- A swinging blade that drops behind a storage tote and drags it; 2,400 a year.
- Datum: its pivot axis, and the face of a 20 mm flange on the pivot shaft.
- The shaft has a 10 mm square, 7.5 mm long and turned to 13.5 mm over its corners, in front of that flange. A 28 mm round collar is screwed up against the blade from outside.
- The tote's end ribs lie 125 and 175 mm from the axis when the blade is level, and up to 30 mm further if the tote is off line.
- Pull across the blade: 120 N in work, 570 N if a tote jams.
- A fixed 5 mm pin stands 17 mm below the axis and reaches 7.9 mm past the flange's face. The blade must rest on it when level, and again 3° past upright.
- Some blades swing the opposite way.
- Room: 250 mm from the axis. The drive gives 1 N m.

A flat blade can be laser-cut whole, with its square hole and both stops, so nothing is welded or milled. It is then blackened.

To meet the far rib of a tote that lies off line it must be 175 + 30 = 205 mm long. The pull bends it across its thickness. With 16 × 8 mm, 120 N at the tip gives 134 MPa at the collar's edge, but a jam at 570 N gives about 640 MPa. Mild steel would stay bent, so I use 450 HB wear steel, which also stands up to rubbing on the ribs. The blade's weight asks only about 0.2 N m of the drive.

At 8 mm it stands 0.5 mm proud of the shaft's square, so the collar clamps the blade and not the shaft. The hole is 10.2 mm, to slip on.

Two lugs on the 28 mm hub reach out to 19.5 mm radius and meet the pin, one at level and one at 3° past upright. Turned over, the same blade serves the opposite swing.

The part in CadQuery (millimetres):

```python
"""Finger. z runs outward along the pivot axis, and the flange's face lies at z = FINGER_GAP, 4.1 mm.

The blade is drawn level, along +x, with +y down: the pin then stands at x = 0, y = 17.
"""

import cadquery as cq

FINGER_BUSH_FLANGE = 1
FINGER_L = 205
FINGER_W = 16
FINGER_T = 8
FINGER_HUB_D = 28
FINGER_SQUARE = 10
FINGER_FLANGE_T = 3
FINGER_PLAY = 0.1
FINGER_GAP = FINGER_BUSH_FLANGE + FINGER_PLAY + FINGER_FLANGE_T
FINGER_PIN_D = 5
FINGER_LUG = 5.5
FINGER_LUG_R = 19.5
FINGER_LEAN = 3

off = FINGER_PIN_D / 2
base = cq.Workplane("XY", origin=(0, 0, FINGER_GAP))

# meets the pin when the blade is level
level_lug = (
    base.center(off + FINGER_LUG / 2, FINGER_LUG_R / 2)
    .rect(FINGER_LUG, FINGER_LUG_R)
    .extrude(FINGER_T)
)
# and this when it leans past upright
lean_lug = (
    base.center(-FINGER_LUG_R / 2, -off - FINGER_LUG / 2)
    .rect(FINGER_LUG_R, FINGER_LUG)
    .extrude(FINGER_T)
    .rotate((0, 0, 0), (0, 0, 1), FINGER_LEAN)
)
lug_round = base.circle(FINGER_LUG_R).extrude(FINGER_T)
blade = base.center(FINGER_L / 2, 0).rect(FINGER_L, FINGER_W).extrude(FINGER_T)
square = (
    base.rect(FINGER_SQUARE + 0.2, FINGER_SQUARE + 0.2)
    .extrude(FINGER_T)
    .edges("|Z")
    .fillet(0.5)
)

finger = (
    base.circle(FINGER_HUB_D / 2)
    .extrude(FINGER_T)
    .union(level_lug.intersect(lug_round))
    .union(lean_lug.intersect(lug_round))
    .union(blade)
    .edges("|Z")
    .filter(
        lambda e: e.Center().x > FINGER_HUB_D
        or (e.Center().x > 0 and abs(e.Center().y + FINGER_W / 2) < 0.01)
    )
    .fillet(4)
    .cut(square)
)

result = finger
```
